In the rear frame of a sideboard, an upright is needed wherever two back panels meet. A partition inside the cabinet ends against the same upright.

Datum: the upright's centreline, the frame's rear face, the upper edge of the lower rail.

- The rails are 24 mm thick and 726 mm apart. Their facing edges have grooves 5.2 mm wide and 12 deep, centred 8 mm from the rear face.
- The panels on either side have edges 5 mm thick in that plane, ending 9.5 mm from the centreline.
- The partition is 18 mm thick and meets the frame's front face up to a height of 630 mm. Its 9 mm tongue reaches 7.5 mm further back, on the centreline. It may be slightly bowed when the frame is lowered on to it.
- On either side, a shut drawer's side reaches 10 mm into the frame from the front. Its outer face is 22.5 mm from the centreline and can shift 1 mm sideways.
- The partition can pass on 150 N from its shelves.
- Quantity: 800 a year. Indoor use.

Three panels enter this upright, so its width follows from the wood left between their grooves. I make it 42 mm wide, which leaves 1.5 mm to the drawer side on either hand, enough for its 1 mm of shift. The side grooves are 12 mm deep, giving each panel 0.5 mm of room, and 18 mm of solid wood remains between them.

It is acacia, 24 mm thick to finish flush with the rails. Stubs at head and foot, 5 mm thick and 11.5 long, drop into the rails' own grooves. The side grooves run right through, so each stub is 18 mm wide.

The front groove for the partition is 9.2 mm wide and 8 deep. Its mouth flares by 1.5 mm on each side to catch a bowed tongue. Between its floor and the back panels' plane, 5.4 mm of wood is left.

All the grooves run the full length, so the piece is planed and routed in straight passes.

The part in OpenSCAD (millimetres):

```openscad
/*
Muntin.

The origin is at the middle of its width, thickness and length; Y points to the rear and Z up.
The frame's rear face is at y = 12, the upper edge of the lower rail at z = -363.
*/

$fn = 96;

HEIGHT = 900;
FIT = 0.2;   // glue play across a joint
ROOM = 0.5;  // glue play under the end of a tenon or tongue
EASE = 1.5;  // flare at the mouth of the partition's groove
TOP_T = 22;
DRAWER_POST = 42;
FLOOR_Z = 104;
CASE_TOP = HEIGHT - TOP_T;
BOTTOM_RAIL = 48;
REAR_T = 24;
TONGUE_T = 9;
PLY_EDGE = 5;
REAR_OPENING = CASE_TOP - BOTTOM_RAIL - FLOOR_Z;
GROOVE = 8;
REAR_GROOVE = 12;  // groove for back panels and stub tenons: depth
REAR_PANEL_Y = 4;  // groove for back panels and stub tenons: offset
STUB = REAR_GROOVE - ROOM;
eps = 0.01;  // overlap of a cutter with the face that it opens

// An upright groove for a panel's tongue; its mouth is flared to lead a bowed panel in.
module panel_groove(x, face_y) {
    half = (TONGUE_T + FIT) / 2;
    translate([x, face_y, 0])
        linear_extrude(2 * HEIGHT, center = true)
            polygon([
                [-half - EASE, -eps],
                [half + EASE, -eps],
                [half + EASE, 0],
                [half, EASE],
                [half, GROOVE],
                [-half, GROOVE],
                [-half, EASE],
                [-half - EASE, 0]
            ]);
}

module tenons() {
    translate([0, REAR_PANEL_Y, 0])
        cube([DRAWER_POST, PLY_EDGE, REAR_OPENING + 2 * STUB], center = true);
}

module rear_grooves() {
    for (x = [-DRAWER_POST / 2, DRAWER_POST / 2])
        translate([x, REAR_PANEL_Y, 0])
            cube([2 * REAR_GROOVE, PLY_EDGE + FIT, HEIGHT], center = true);
}

module muntin() {
    difference() {
        union() {
            cube([DRAWER_POST, REAR_T, REAR_OPENING], center = true);
            tenons();
        }
        rear_grooves();
        panel_groove(0, -REAR_T / 2);
    }
}

muntin();
```
